Each of the two wheeled trucks under a cutting gantry needs a top that carries one end of the beam. The trucks are mirror images.

Origin at the truck's middle; u points outward, v along the track.
- It is welded in between side plates whose inner faces are at u ±70, and end plates at v ±515. Cross webs meet it from below at v 25 and 235.
- A drive 130 mm square stands through it, centred on u 76, v 130, and goes in from the outer side.
- On one truck the beam's M12 screws come down at u ±50, v -245 and 10, through 60 mm of other parts, with 10 mm dowels at u 0.
- On the other, two cross rails lie at v -205 and -30, with M5 screws at u 0 and ±60.

Load: 2 kN down, 1.6 kN along the track and 0.4 kN m of tipping. Yearly need: 200.

The neighbours fix the outline at 140 x 1,030 mm. What remains is the thickness, the opening and how to serve two mirrored trucks.

S235 plate welds readily to the rest of the truck and is laser cut. It is 20 mm thick, which gives the M12 screws 19 mm of thread once the seat is milled, 1.6 times their diameter. The tipping moment over rows 255 mm apart pulls with 1.6 kN on two screws, which is little for M12.

The drive's opening is cut from the outer edge to the middle, 70 mm deep and 200 mm long. It leaves 11 mm beside the drive and 35 mm at each end, with 10 mm radii in its corners.

Every plate gets both hole patterns, and all the holes go right through. One blank, turned over, then fits either truck. Threads and dowel holes are finished after welding, because the heat would shift them. It also warps the upper face, and the cross rails lie over the weld seams at u ±70. So the seat is first milled flat from v -290 to 30, right across the side plates' edges, 1 mm deep on both trucks; the program draws the plate before this cut.

CAD program (OpenSCAD, mm):

```openscad
/* Truck top. */

$fn = 96;

TRUCK_W = 170;
TRUCK_L = 1050;
SIDE_T = 15;
TOP_T = 20;
WEB_T = 10;
INSIDE = TRUCK_W / 2 - SIDE_T;
SIDE_V = TRUCK_L / 2 - WEB_T;
BAY_V = 130;  // the drive's bay in the truck
BAY_L = 200;
BAY_R = 10;
BEAM_BOLTS = [for (u = [-50, 50], v = [-245, 10]) [u, v]];
BEAM_DOWELS = [[0, -245], [0, 10]];
FLOAT_VS = [-205, -30];
GUIDE_L = 160;  // size 20, low profile
GUIDE_PITCH = 60;
LEAD_IN = 0.5;  // chamfer on fitted bores
EPS = 0.01;

function rail_holes(length, pitch) =
    let (count = floor(length / pitch) + 1)
    [for (k = [0 : count - 1]) pitch * (k - (count - 1) / 2)];

module drill(d, spots) {
    for (spot = spots)
        translate(spot)
            cylinder(h = TOP_T + 2 * EPS, d = d, center = true);
}

// A fitted through hole with a lead-in at each end.
module seat_bore(d, spots) {
    drill(d, spots);
    for (spot = spots, end = [0, 1])
        translate(spot)
            mirror([0, 0, end])
                translate([0, 0, TOP_T / 2 - 2 * LEAD_IN])
                    cylinder(h = 2 * LEAD_IN + EPS,
                             r1 = d / 2 - LEAD_IN, r2 = d / 2 + LEAD_IN + EPS);
}

module plate() {
    linear_extrude(TOP_T, center = true)
        difference() {
            square([2 * INSIDE, 2 * SIDE_V], center = true);
            translate([INSIDE, BAY_V])
                offset(r = BAY_R)
                    square([2 * INSIDE - 2 * BAY_R, BAY_L - 2 * BAY_R], center = true);
        }
}

difference() {
    plate();
    drill(12, BEAM_BOLTS);
    seat_bore(10, BEAM_DOWELS);
    drill(5, [for (u = rail_holes(GUIDE_L, GUIDE_PITCH), v = FLOAT_VS) [u, v]]);
}
```
